A forklift's forks hang on two level bars, one above the other. This part joins the bars near each end and takes the push of the side-shift cylinder. Two per truck, 80 a year.

Zero is the front face of the bars and the top of the lower bar. The bars are 40 deep and 227 apart, and the forks slide along their front faces, so nothing may stand proud there. Behind the bars the frame is busy, so stay within their depth.

Along the bars there is room from 400 to 446 mm from the centreline. The inner face must be at 400, because the cylinder's rod ends there. The rod is 20 across with an M12 thread in its end, 23.5 behind the front face and 76 above the lower bar. It pulls along the bars with up to 17 kN and pushes with up to 23.

Seen from the cylinder, the part is a short beam, 227 long, with 23 kN across it 76 mm from the lower end. Welding it to both bars keeps its ends from turning, so it is a plain block of S355, plasma-cut and drilled. The lower bar can still shift sideways against the upper one, to which the forks are latched.

The depth is 38. It lies flush with the bars at the back and 2 mm behind their front face, so the forks never touch it.

The thickness settles the strength. The worst case is blocked forks, when the upper bar takes the whole push. Were the lower bar held too, it would take 17 kN; as it is free, the two uprights carry that to the upper bar, 8.5 kN each, which adds 8.5 x 113.5 = 964 N m at the upper end. At 31.75 the block's section at the upper weld then carries 389 + 964 = 1353 N m, or 212 MPa. At the rod the moment is 518 + 319 = 837 N m, but a 13.5 hole leaves only 24.5 of the depth, so the stress is 203 MPa. S355 of this thickness yields at 345. The outer face ends at 432, inside the 446 limit.

The hole is plain. An M12 screw from outside draws the rod's end against the inner face. Both uprights have the hole, so one part serves both ends.

The model, in build123d:

```python
"""Apron upright, drawn flat in the truck's measures: x runs from the bars' front toward their back, y up from the floor, z through the thickness.
The bars' front face is at x = -310, and the top of the lower bar at y = 186."""

from build123d import *

T32 = 31.75
CLEAR = {3: 3.4, 4: 4.5, 5: 5.5, 6: 6.6, 8: 9, 10: 11, 12: 13.5, 16: 17.5, 20: 22, 22: 22.5}  # clearance holes
fork_face = -350
fork_t = 40
fork_low = 20
bar_low = fork_low + 76
bar_span = 407
bar_h = 90
bar_t = 40
bar_x = fork_face + fork_t
bar_top = bar_low + bar_span
shift_x = -286.5
shift_z = 262
CUT = Mode.SUBTRACT


def outline(*corners):
    """A sketch through corners (x, y), or (x, y, radius) where they are round."""
    if sum(a[0] * b[1] - b[0] * a[1] for a, b in zip(corners, corners[1:] + corners[:1])) < 0:
        corners = corners[::-1]
    with BuildSketch() as sketch:
        Polygon(*[c[:2] for c in corners], align=None)
        for c in corners:
            if len(c) > 2 and c[2]:
                fillet(sketch.vertices().sort_by_distance((*c[:2], 0))[0], c[2])
    return sketch.sketch


def rectangle(x0, x1, y0, y1, r=0):
    return outline((x0, y0, r), (x1, y0, r), (x1, y1, r), (x0, y1, r))


def pad(sketch, z0, z1, on=Plane.XY, mode=Mode.ADD):
    """Extrudes a sketch from z0 to z1 above a plane."""
    extrude(on.offset(z0) * sketch, z1 - z0, dir=on.z_dir, mode=mode)


def boss(d, z0, z1, at=((0, 0),), on=Plane.XY, mode=Mode.ADD):
    with Locations(*[on.location * Pos(x, y, (z0 + z1) / 2) for x, y in at]):
        Cylinder(d / 2, abs(z1 - z0), mode=mode)


def holes(d, at=((0, 0),), z0=-200, z1=200, on=Plane.XY):
    boss(d, z0, z1, at, on, CUT)


with BuildPart() as p:
    pad(rectangle(bar_x + 2, bar_x + bar_t, bar_low + bar_h, bar_top - bar_h), 0, T32)
    holes(CLEAR[12], [(shift_x, shift_z)])

result = p.part
```
